- Job: deck and both side walls of a bench tester's housing. It keeps spilt dilute acid off the drives and carries a water bath.
- Datum: middle of the deck's top; x right, y rear, z up.
- Five columns pass through at x = −270, −135, 0, 135 and 272, y = 67. Each has a 29 mm spigot and three M4 screws on a 20 mm radius, at 90°, 210° and 330°.
- Front and rear panels need faces at y = ±156.5, with M4 fixings at x = −313, 0 and 313, 13 mm below the deck.
- The floor pan's upper face is at z = −233.5, with M4 fixings at x = ±336, y = −110, 0 and 110.
- From the rear, a driver must reach screws at x = −291.5, −156.5, −21.5 and 113.5, z = −21.5.
- Load: 180 N on four pads at x = ±309, y = −126 and 10.
- Width: at most 750 mm. Drives enter from below.
- 40 a year.

Acid on the deck and 40 pieces a year point to stainless sheet without tooling: 1.5 mm 304, laser-cut as one blank and folded. One blank leaves no seam between deck and sides, only four corners to close. Each has a relief and a 0.8 mm mitre gap, so that the folds do not collide and a weld can fill them.

The hood is 700 mm wide. Flanges 25 mm deep run along the top and sides of the front and rear openings, where they stiffen the deck's long edges and give the panels a face. Returns of the same width at the bottom take the floor pan. The sheet is too thin for M4 threads, so the fixing holes are 5.4 mm for clinch nuts.

The deck has 29.4 mm holes for the spigots and 4.5 mm holes for their screws. The rear flange would block the driver, so it has four notches, 12 mm wide and 10 mm deep, on the screws' lines.

CAD program (CadQuery, mm):

```python
"""Hood. Deck and both sides from one blank; origin on the middle of the deck."""

import math
import cadquery as cq

PITCH = 135  # station to station
STATION_X = [(k - 2) * PITCH for k in range(4)]
BASKET_Y = 102  # from the front panel
REACH = 125  # basket axis to column axis
COLUMN_Y = BASKET_Y + REACH
CLEAR = {2.5: 2.9, 3: 3.4, 4: 4.5, 5: 5.5, 6: 6.6}  # clearance holes
CLINCH_HOLE = {3: 4.2, 4: 5.4, 6: 8.7}
WIDTH, HEIGHT = 700, 235
DEPTH = 320
SHEET, BEND_R = 1.5, 1.5
FLANGE = 25
RELIEF = BEND_R + SHEET + 0.8  # corner relief, from the outside
MITRE_GAP = 0.8
ACCESS_W, ACCESS_DEEP = 12, 10  # notches in the rear flange
PANEL_GAP = 2
HOOD_Y = SHEET + PANEL_GAP  # its front flange
HOOD_D, HOOD_H = DEPTH - 2 * HOOD_Y, HEIGHT - SHEET
PANEL_SCREW_X, PANEL_SCREW_IN = (-313, 0, 313), 13
PAN_SCREWS = [(x, DEPTH / 2 + y) for x in (-336, 336) for y in (-110, 0, 110)]
COLLAR_SPIGOT = 29
DECK_HOLE = COLLAR_SPIGOT + 0.4
COLLAR_R, COLLAR_ANGLES = 20, (90, 210, 330)
CLAMP_X = -21.5
PUMP_X = 272


def around(r, angles, x=0, y=0):
    return [(x + r * math.cos(math.radians(a)), y + r * math.sin(math.radians(a))) for a in angles]


def corners(w, h, x=0, y=0):
    return [(x + i * w / 2, y + j * h / 2) for i in (-1, 1) for j in (-1, 1)]


COLUMNS_X = STATION_X + [PUMP_X]
COLUMNS = [(x, COLUMN_Y - DEPTH / 2) for x in COLUMNS_X]
COLLAR_SCREWS = [p for x, y in COLUMNS for p in around(COLLAR_R, COLLAR_ANGLES, x, y)]


def hood_shell():
    """The hood with its corners closed."""
    shell = cq.Workplane("XY").rect(WIDTH, HOOD_D).extrude(-HOOD_H).edges().fillet(BEND_R + SHEET)
    room = (
        cq.Workplane("XY", origin=(0, 0, -SHEET))
        .rect(WIDTH - 2 * SHEET, HOOD_D - 2 * SHEET)
        .extrude(-(HOOD_H - 2 * SHEET))
        .edges()
        .fillet(BEND_R)
    )
    # open at front, rear and bottom
    opening = cq.Workplane("XY", origin=(0, 0, -FLANGE)).rect(WIDTH - 2 * FLANGE, DEPTH).extrude(-HEIGHT)
    return shell.cut(room).cut(opening)


hood = hood_shell()

# corner reliefs
hood = hood.cut(cq.Workplane("XY").pushPoints(corners(WIDTH, HOOD_D)).box(2 * RELIEF, 2 * RELIEF, 2 * RELIEF))
hood = hood.cut(
    cq.Workplane("XY", origin=(0, 0, -HOOD_H))
    .pushPoints([(0, s * HOOD_D / 2) for s in (-1, 1)])
    .box(WIDTH, 2 * RELIEF, 2 * RELIEF)
)

# mitres
for x, y in corners(WIDTH, HOOD_D):
    mitre = (
        cq.Workplane("XY")
        .rect(MITRE_GAP, 2 * RELIEF)
        .extrude(-2 * FLANGE)
        .rotate((0, 0, 0), (0, 1, 0), math.copysign(45, x))
        .translate((x, y, 0))
    )
    hood = hood.cut(mitre)

hood = hood.cut(
    cq.Workplane("XZ")
    .pushPoints([(x, -PANEL_SCREW_IN) for x in PANEL_SCREW_X])
    .circle(CLINCH_HOLE[4] / 2)
    .extrude(DEPTH / 2, both=True)
)

# a driver reaches the carriages' clamp screws here
hood = hood.cut(
    cq.Workplane("XZ", origin=(0, HOOD_D / 2, 0))
    .pushPoints([(x + CLAMP_X, -FLANGE) for x in STATION_X])
    .slot2D(2 * ACCESS_DEEP, ACCESS_W, 90)
    .extrude(SHEET)
)

hood = hood.cut(
    cq.Workplane("XY", origin=(0, 0, -HOOD_H))
    .pushPoints([(x, y - DEPTH / 2) for x, y in PAN_SCREWS])
    .circle(CLINCH_HOLE[4] / 2)
    .extrude(SHEET)
)
hood = hood.cut(cq.Workplane("XY").pushPoints(COLUMNS).circle(DECK_HOLE / 2).extrude(-SHEET))
hood = hood.cut(cq.Workplane("XY").pushPoints(COLLAR_SCREWS).circle(CLEAR[4] / 2).extrude(-SHEET))

result = hood
```
